Design the outer body of a small ball joint; the suit has 24, so plan for 240 a year. It holds the ball down on its base and lets it swing at least 35° every way.

Heights are from the mounting face. The metal base has a 14 mm flange, 2.5 mm high, and above it an 11.9 mm boss that ends at 9.6 mm. A groove in the boss, 3.15 mm wide with a 9.4 mm floor, is centred at 6.8 mm. The boss is hollow, 7.2 mm wide at its top, and the ball dips into it. A loose seat ring lies on the boss. The ball is 11.9 mm across with its centre at 14.5 mm. Its neck is 6 mm thick and widens to 8 mm from 7.5 mm above that centre. A drive loads the ball with up to 86 N, mostly sideways. The joint runs dry, near a child's clothes, and must come apart for repair. Allow no more than 24 mm across.

The ball has to be caught from above and freed from below, so the body is a cap. The ball enters through the 12 mm bore, and the bore closes over it to a lip of 11.2 mm. Pulled straight out with 86 N, the ball bears on a ring of π/4 × (11.9² − 11.2²) = 12.7 mm², about 7 MPa, which acetal takes. Acetal also slides dry on the ball.

Turning cuts the bore and the ball seat in one chucking, so they share an axis. The lip flares to 13 mm and the top is dished. The 6 mm neck then meets the lip at 39°.

The body is 21 mm across, which leaves 4.5 mm of wall for the threads of three M3 set screws. They sit at 6.8 mm, reach into the base's groove and tighten on metal, 7.7 mm below the ball's centre, so they lock the cap without pinching the joint. The lower edge is rounded by 3.5 mm.

CAD program (CadQuery, mm):

```python
"""Mount barrel."""

from math import sqrt
import cadquery as cq

FOOT_H = 2.5
BOSS_GROOVE_D = 9.4
BARREL_D, BARREL_TOP, BARREL_ROUND, BARREL_CHAMFER, LEAD_IN = 21, 17.5, 3.5, 0.8, 0.4
LIP_D, FLARE_D, DISH_D, DISH_DEPTH = 11.2, 13, 16, 0.4
BALL_D = 12
BALL_HEIGHT = 14.5
SOCKET_R = BALL_D / 2
RING_SCREW_D = 3
RING_SCREW_Z = 6.8
RING_SCREW_ANGLES = (60, 180, 300)

LIP = (LIP_D / 2, BALL_HEIGHT + sqrt(SOCKET_R**2 - (LIP_D / 2) ** 2))

dish = BARREL_TOP - DISH_DEPTH
barrel = (
    cq.Workplane("XY", origin=(0, 0, FOOT_H))
    .circle(BARREL_D / 2)
    .extrude(BARREL_TOP - FOOT_H)
    .faces("<Z").edges().fillet(BARREL_ROUND)
    .faces(">Z").edges().chamfer(BARREL_CHAMFER)
)
socket = (
    cq.Workplane("XZ")
    .moveTo(0, FOOT_H)
    .lineTo(SOCKET_R + LEAD_IN, FOOT_H)
    .lineTo(SOCKET_R, FOOT_H + LEAD_IN)
    .lineTo(SOCKET_R, BALL_HEIGHT)
    .tangentArcPoint(LIP, relative=False)
    .lineTo(FLARE_D / 2, dish)
    .lineTo(DISH_D / 2 - DISH_DEPTH, dish)
    .lineTo(DISH_D / 2, BARREL_TOP)
    .lineTo(0, BARREL_TOP)
    .close()
    .revolve(360, (0, 0, 0), (0, 1, 0))
)
result = barrel.cut(socket)

ring_screw = (
    cq.Workplane("YZ", origin=(BOSS_GROOVE_D / 2, 0, RING_SCREW_Z))
    .circle(RING_SCREW_D / 2)
    .extrude(BARREL_D / 2)
)
for angle in RING_SCREW_ANGLES:
    result = result.cut(ring_screw.rotate((0, 0, 0), (0, 0, 1), angle))
```
